A robot's wrist turns its tool by 90° when an air cylinder pushes a rack past a pinion. I need the rack.

All heights are from the pinion's axis, with the rack at its lowest:
- The pinion has 24 straight teeth of module 3, 34 mm wide. Its axis lies 43 mm from the cylinder's axis, so the pitch line is 7 mm off the rack's centre.
- The cylinder rod's shoulder is at +98 mm, with an M16 × 1.5 male thread 22 mm long below it.
- The rack moves up 56.5 mm in a 25 mm round bore, which it should not touch.
- Opposite the pinion, a flat-faced bronze pad, 20 mm across, carries the side force. Its face is 10.55 mm from the centre.
- Two normally closed proximity switches with 1.5 mm range face the rack at +28 and +85 mm, 13 mm from its centre, parallel to the pinion's axis. Each must sense when its end is reached.

The rod pushes with 3,550 N. 40 a year.

The rack is turned from 24 mm bar in 42CrMo4, which leaves 0.5 mm all round in the bore. A 20 mm bar would leave the tooth tips no width, as they lie 10 mm from the centre.

It reaches from −70 to +98 mm, so teeth remain in mesh over the 56.5 mm stroke. Ten gaps are milled into a flat. At the pitch line the teeth are 19.5 mm wide, and bending is about 3,550 / (19.5 × 3 × 0.48) = 126 MPa.

A second flat, 10.5 mm from the centre, runs on the pad with 0.05 mm of play. It takes 3,550 × tan 20° = 1,290 N of side force and keeps the rack from turning.

For the switches there is a neck, 18 mm in diameter and 8 mm long, at +28 mm. It opens the gap from 1 to 4 mm, beyond their range. The top has an M16 × 1.5 thread, 24 mm deep. The rack is blackened.

The part in CadQuery (millimetres):

```python
"""Flip rack."""

import math
import cadquery as cq

FLIP_MODULE = 3
FLIP_PITCH = math.pi * FLIP_MODULE
PRESSURE_ANGLE, BACKLASH = 20, 0.15
DRILL_POINT = 118
RACK_D = 24
RACK_PITCH_LINE = 7
RACK_BACK_FLAT = 10.5
RACK_BELOW, RACK_TOP, RACK_GAPS = 70, 98, 10
RACK_NECK, RACK_NECK_Z = (18, 8), 28  # the switches read the neck
ROD_THREAD = (16, 1.5, 22)


def rack_gap():
    """Half the width of a rack's gap at the teeth's tips and at their roots."""
    slope = math.tan(math.radians(PRESSURE_ANGLE))
    half = FLIP_PITCH / 4 + BACKLASH / 2
    return half + FLIP_MODULE * slope, half - 1.25 * FLIP_MODULE * slope


RACK_GAP_Z = [(2.5 - RACK_GAPS + k) * FLIP_PITCH for k in range(RACK_GAPS)]
RACK_FLAT = RACK_PITCH_LINE + FLIP_MODULE

r, neck = RACK_D / 2, RACK_NECK[0] / 2
neck_low, neck_high = RACK_NECK_Z - RACK_NECK[1] / 2, RACK_NECK_Z + RACK_NECK[1] / 2
(wide, narrow), floor = rack_gap(), 1.25 * FLIP_MODULE - RACK_PITCH_LINE

rack = (
    cq.Workplane("XZ")
    .polyline([
        (0, -RACK_BELOW), (r - 1, -RACK_BELOW), (r, 1 - RACK_BELOW),
        (r, neck_low), (neck, neck_low), (neck, neck_high), (r, neck_high),
        (r, RACK_TOP - 1), (r - 1, RACK_TOP), (0, RACK_TOP),
    ])
    .close()
    .revolve(360, (0, 0, 0), (0, 1, 0))
)

# flats for the teeth and for the pad
flats = cq.Workplane("YZ")
for flat, skin in ((-RACK_FLAT, -r), (RACK_BACK_FLAT, r)):
    flats = flats.polyline([(skin, -RACK_BELOW), (flat, -RACK_BELOW), (flat, neck_low), (skin, neck_low)]).close()
rack = rack.cut(flats.extrude(r, both=True))

gaps = cq.Workplane("YZ")
for z in RACK_GAP_Z:
    gaps = gaps.polyline([
        (-RACK_FLAT, z - wide), (floor, z - narrow), (floor, z + narrow), (-RACK_FLAT, z + wide),
    ]).close()
rack = rack.cut(gaps.extrude(r, both=True))

# tapped hole for the rod, with its pilot and drill point
thread_r, thread_depth = ROD_THREAD[0] / 2, ROD_THREAD[2] + 2
pilot_r = (ROD_THREAD[0] - ROD_THREAD[1]) / 2
pilot_depth = thread_depth + math.ceil(2 * ROD_THREAD[1])
point = pilot_r / math.tan(math.radians(DRILL_POINT / 2))
hole = (
    cq.Workplane("XZ", origin=(0, 0, RACK_TOP))
    .polyline([
        (0, 0), (thread_r, 0), (thread_r, -thread_depth), (pilot_r, -thread_depth),
        (pilot_r, -pilot_depth), (0, -pilot_depth - point),
    ])
    .close()
    .revolve(360, (0, 0, 0), (0, 1, 0))
)

result = rack.cut(hole)
```
